- In a desk fan's tilt joint, this piece carries the thrust of a hand knob through a fixed cheek to the tongue of the swinging head.
- Distances run outward from the tongue's flat face. An M5 bolt passes along the axis.
- The cheek's opening lies from 0.8 to 5.8 mm: 14.3 mm round, with two flats 10.1 mm apart. Beyond 5.8 mm it widens from 14.6 mm.
- The knob's metal face bears at 13.3 mm, on a shim 10 mm wide and 0.5 mm thick. Under the shim lie five disc springs, 10 × 5.2 × 0.5 mm, each 0.56 mm high as fitted. Springs and shim must be kept central.
- All thrust must reach the tongue and none the cheek: up to 1 kN, from 1 N m on the knob.
- The swinging head rubs on this piece but must not turn the knob.
- Needed: 50,000 a year.

Every step here faces one end or the other, which suits a steel part pressed from powder in a stepped die and sintered. Its ends come out flat and need no turning.

The first 6.5 mm carry two flats 10 mm apart. In the cheek's opening they let the sleeve rock by less than 1° each way, so the head's friction stops there and does not reach the knob. The full 14 mm round begins at 6.5 mm, 0.7 mm clear of the cheek's shoulder, and all thrust goes to the tongue.

The outer end has a nest 10.3 mm wide and 3 mm deep. The fitted springs fill 2.8 mm of it, so the shim stands 0.3 mm proud for the knob to press. Even with the springs flat, 5 × 0.5 + 0.5 mm just fills the nest, and the knob still bears on the shim.

The flatted section has about 104 mm² of steel, so 1 kN gives only 10 MPa.

CAD program (CadQuery, mm):

```python
"""Sleeve."""

import cadquery as cq

PIVOT_HOLE = 5.4  # for M5
SLEEVE_D, SLEEVE_L = 14, 13
KEY_AF = 10
KEY_L = 6.5
NEST_D, NEST_L = 10.3, 3  # room for the disc springs and the shim

key = (
    cq.Workplane("XY")
    .circle(SLEEVE_D / 2)
    .extrude(KEY_L)
    .intersect(
        cq.Workplane("XY").box(
            2 * SLEEVE_D, KEY_AF, KEY_L, centered=(True, True, False)
        )
    )
)

barrel = (
    cq.Workplane("XY", origin=(0, 0, KEY_L))
    .circle(SLEEVE_D / 2)
    .extrude(SLEEVE_L - KEY_L)
)

sleeve = (
    key.union(barrel)
    .faces(">Z")
    .workplane(origin=(0, 0, SLEEVE_L))
    .cboreHole(PIVOT_HOLE, NEST_D, NEST_L)
)

result = sleeve
```
